Each robot has two depth cameras, one in the head and one in the chest, and I'd like one bracket for both. The camera is 90 wide, 25 deep and 25 high, weighs 75 g, and has two M3 threads in its underside, 45 apart, 7 deep, in the middle of its depth.

Both mounting faces are flat, upright and free to be tapped. The narrower one is 32 wide and 6.5 thick. The chest window's inner face is 46 mm ahead of its mounting face, and the lenses should come close to it without touching. In the head the camera stands on top of the bracket; in the chest it hangs underneath.

You can only get a key in from the front, with the camera already on. Expect the shakes of walking, indoors. That makes 80 a year.

A plain plate that works either way up serves both places: 80 wide, 43 deep and 7 thick, milled from 6061. With the camera flush at its front edge, the lenses stop 3 mm short of the chest window.

Since a key only reaches it from the front, two M2.5 screws run lengthwise through the plate, 20 apart to fit the 32 mm face. Their heads sit 25 mm from the mounting face, down 5.1 mm bores from the front edge, so 30 mm screws are long enough. The bores leave about 1 mm above and below, which is enough for a way that only the head passes.

Two M3 screws through the plate hold the camera. With 75 g on it, strength is no issue, so two windows of 20 x 17 take weight out between the screws and the sides.

CAD program (CadQuery, mm):

```python
"""Camera shelf."""

import cadquery as cq

CLEARANCE = {2: 2.2, 2.2: 2.6, 2.5: 2.9, 2.9: 3.4, 3: 3.4, 4: 4.5, 5: 5.5, 6: 6.6, 8: 9}
HEAD = {2: 3.8, 2.2: 4.2, 2.5: 4.5, 2.9: 5.5, 3: 5.5, 4: 7, 5: 8.5, 6: 10, 8: 13}
SHELF = (80, 43, 7)
SHELF_WINDOW = (15, 35, -22, -5, 5.5)
CAMERA = (90, 25, 25)
CAMERA_PITCH = 45

width, depth, high = SHELF
u0, u1, v0, v1, radius = SHELF_WINDOW

windows = (
    cq.Workplane("XY")
    .pushPoints([(x, (v0 + v1) / 2) for x in (-(u0 + u1) / 2, (u0 + u1) / 2)])
    .rect(u1 - u0, v1 - v0)
    .extrude(high, both=True)
    .edges("|Z")
    .fillet(radius)
)

shelf = (
    cq.Workplane("XY")
    .box(width, depth, high)
    .translate((0, -depth / 2, 0))
    .edges("|Z")
    .fillet(4)
    .cut(windows)
)

# Shelf bolts, with their heads sunk from the front
shelf = (
    shelf.copyWorkplane(cq.Workplane("XZ", origin=(0, -depth, 0)))
    .pushPoints([(-10, 0), (10, 0)])
    .cboreHole(CLEARANCE[2.5], HEAD[2.5] + 0.6, depth - 25)
)

# Camera bolts
shelf = (
    shelf.copyWorkplane(cq.Workplane("XY", origin=(0, CAMERA[1] / 2 - depth, high / 2)))
    .pushPoints([(-CAMERA_PITCH / 2, 0), (CAMERA_PITCH / 2, 0)])
    .hole(CLEARANCE[3])
)

result = shelf
```
